- Shows the type and rating of a hydraulic valve, readable from the side of a valve stack.
- Goes on a flat, painted iron face with 60 × 38 mm of usable area. Datum: the middle of that face.
- Held by two drive studs at 22 mm left and right of the datum, both 6 mm above it. Shank 2 mm, round head 3.5 mm.
- No load beyond handling. Oil mist and wiping, up to 60 °C.
- 5,000 a year.

With the studs 6 mm above the middle, there are 13 mm up to the edge of the usable face. A plate 25 high, centred on the studs, fits with 0.5 mm to spare. At 50 long it reaches 3 mm past each stud centre, which leaves 1.8 mm of metal beyond the hole.

The holes are 2.4 mm: loose enough on the 2 mm shanks to take up errors in the drilled spacing, and still well covered by the 3.5 mm heads.

Half-hard aluminium strip, 0.5 mm thick, does not rust under oil mist and lies flat against the iron. Holes and outline are stamped, which suits 5,000 identical flat pieces, and the corners are rounded to 0.5 mm. The face stays plain until the lettering is laid out.

CAD program (OpenSCAD, mm):

```openscad
// Nameplate. The origin is midway between the studs, 6 mm above the middle of the
// iron face, on the plate's back; Y points up and Z out from the face.

$fn = 96;

PLATE_L = 50;
PLATE_H = 25;
PLATE_T = 0.5;
PLATE_R = 0.5;
PLATE_HOLE = 2.4;
STUD_X = [-22, 22];

linear_extrude(PLATE_T)
    difference() {
        offset(r = PLATE_R)
            square([PLATE_L - 2 * PLATE_R, PLATE_H - 2 * PLATE_R], center = true);
        for (x = STUD_X)
            translate([x, 0])
                circle(d = PLATE_HOLE);
    }
```
